We need the floor of a drone's body, 60 a year. It ties four arms together and stands on four legs. Datum: the aircraft's upright axis, x aft, y to starboard.

- It lies inside a 2.5 mm shell with outside corners at (±172, ±53), (±84, ±141), (±58, ±143) and (±36, ±127), rounded 10, 12, 12 and 30 mm.
- Arm roots lie on top at 45 degrees to x. Each has M5 threads 120 and 145 mm out, 30.5 mm either side of its line.
- Leg sockets, 26 mm across, sit below with M8 threads at (±62, ±127.5).
- M3 points: shell (±162, ±41), circuit board (±57, ±43).
- Cable grommets for 14 mm holes: (142, 0) and x = -89, y = ±12 and ±32.
- Oval plugs, 22 x 12 mm: (-141, 0), (0, ±67), (127, ±46).

Each arm pulls outward with 4.3 kN. A hard landing pushes up about 0.55 kN a leg, plus sideways drift. Rain that gets in must run out.

Everything here is a hole in a flat outline, so I laser-cut it from 3 mm sheet and anodise it. The outline follows the shell 2.9 mm inside its outer face, which leaves 0.4 mm of play.

The arm's 4.3 kN falls on four screws. Each bears with 1,080 / (5 x 3) = 72 MPa. Their holes are 5.2 mm, so the screws locate in them and don't depend on friction.

The legs decide the alloy. A leg screw lies about 16 mm outside the root's screw line. 550 N there bends a strip some 40 mm wide with 8.7 N m, or about 145 MPa, and drift adds to that. 7075-T6 yields near 500 MPa, where 6061 would yield at 276 MPa. Drop tests must confirm the margin.

Four 10 x 5 mm slots at (±25, ±85) drain the floor.

CAD program (FreeCAD, mm):

```python
"""Lower plate."""

import math
import FreeCAD as App
import Part
from FreeCAD import Vector

CLEAR = {3: 3.4, 4: 4.5, 5: 5.5, 6: 6.6, 8: 9}
ARM_ANGLES = (225, 315, 45, 135)  # port bow, port aft, starboard aft, starboard bow
ROOT_SCREWS = [(x, y) for x in (120, 145) for y in (-30.5, 30.5)]
ROOT_SCREW_FIT = 5.2
PLAN = [(172, 53), (84, 141), (58, 143), (36, 127)]
PLAN_BLENDS = (10, 12, 12, 30)
PLATE_T, PLATE_INSET = 3, 2.9
SHELL_LUGS = [(x, y) for x in (-162, 162) for y in (-41, 41)]
GROMMET_X = 142
GROMMET_D = 14
FEED_X, FEED_Y = -89, (-32, -12, 12, 32)  # the packs' leads rise through the floor here: plus and minus of the lower pack, then of the upper
FLOOR_GROMMETS = [(GROMMET_X, 0), *((FEED_X, y) for y in FEED_Y)]
FLOOR_PORTS, FLOOR_PORT = [(-141, 0), (0, -67), (0, 67), (127, -46), (127, 46)], (22, 12)  # for other payloads' leads, and blanked
DRAINS, DRAIN = [(x, y) for x in (-25, 25) for y in (-85, 85)], (10, 5)
BOARD_POSTS = [(x, y) for x in (-57, 57) for y in (-43, 43)]
LEG_X = 62
LEG_Y = 125.5
LEG_SCREW_Y = 2


def plan(quarter, z=0.0, inset=0.0):
    """The body's outline at height z, from one quarter of it."""
    half = quarter + [(-x, y) for x, y in reversed(quarter)]
    corners = [Vector(x, y, z) for x, y in half + [(-x, -y) for x, y in half]]
    radii = (PLAN_BLENDS + PLAN_BLENDS[::-1]) * 2
    arcs = []
    for i, (corner, radius) in enumerate(zip(corners, radii)):
        back = (corners[i - 1] - corner).normalize()
        ahead = (corners[(i + 1) % len(corners)] - corner).normalize()
        middle = (back + ahead).normalize()
        half_angle = back.getAngle(ahead) / 2
        centre = corner + middle * (radius / math.sin(half_angle))
        reach = radius / math.tan(half_angle)
        # the inset tightens the outward corners and widens the inward ones
        outward = ahead.cross(back).z > 0
        r = radius - inset if outward else radius + inset
        start = centre + (corner + back * reach - centre) * (r / radius)
        end = centre + (corner + ahead * reach - centre) * (r / radius)
        arcs.append((start, centre - middle * r, end))
    edges = []
    for i, (start, mid, end) in enumerate(arcs):
        edges.append(Part.Arc(start, mid, end).toShape())
        edges.append(Part.LineSegment(end, arcs[(i + 1) % len(arcs)][0]).toShape())
    return Part.Face(Part.Wire(edges))


def round_points(points, angles):
    """Points turned about Z by each of the angles."""
    return [tuple(App.Rotation(Vector(0, 0, 1), a).multVec(Vector(*p, 0)))[:2] for a in angles for p in points]


def holes(points, diameter):
    """Round cutters through the plate."""
    return [Part.makeCylinder(diameter / 2, PLATE_T + 2, Vector(x, y, -1)) for x, y in points]


def slots(points, length, width):
    """Slot cutters through the plate, long in X."""
    r, h = width / 2, length / 2 - width / 2
    wire = Part.Wire([
        Part.LineSegment(Vector(-h, -r, -1), Vector(h, -r, -1)).toShape(),
        Part.Arc(Vector(h, -r, -1), Vector(h + r, 0, -1), Vector(h, r, -1)).toShape(),
        Part.LineSegment(Vector(h, r, -1), Vector(-h, r, -1)).toShape(),
        Part.Arc(Vector(-h, r, -1), Vector(-h - r, 0, -1), Vector(-h, -r, -1)).toShape(),
    ])
    slot = Part.Face(wire).extrude(Vector(0, 0, PLATE_T + 2))
    return [slot.translated(Vector(x, y, 0)) for x, y in points]


PLATE_ROOT_SCREWS = round_points(ROOT_SCREWS, ARM_ANGLES)
LEG_SCREWS = [(x * LEG_X, y * (LEG_Y + LEG_SCREW_Y)) for y in (-1, 1) for x in (-1, 1)]

plate = plan(PLAN, inset=PLATE_INSET).extrude(Vector(0, 0, PLATE_T))
plate = plate.cut(
    holes(PLATE_ROOT_SCREWS, ROOT_SCREW_FIT)
    + holes(LEG_SCREWS, CLEAR[8])
    + holes(SHELL_LUGS + BOARD_POSTS, CLEAR[3])
    + holes(FLOOR_GROMMETS, GROMMET_D)
    + slots(FLOOR_PORTS, *FLOOR_PORT)
    + slots(DRAINS, *DRAIN)
)

result = plate
Part.show(result)
```
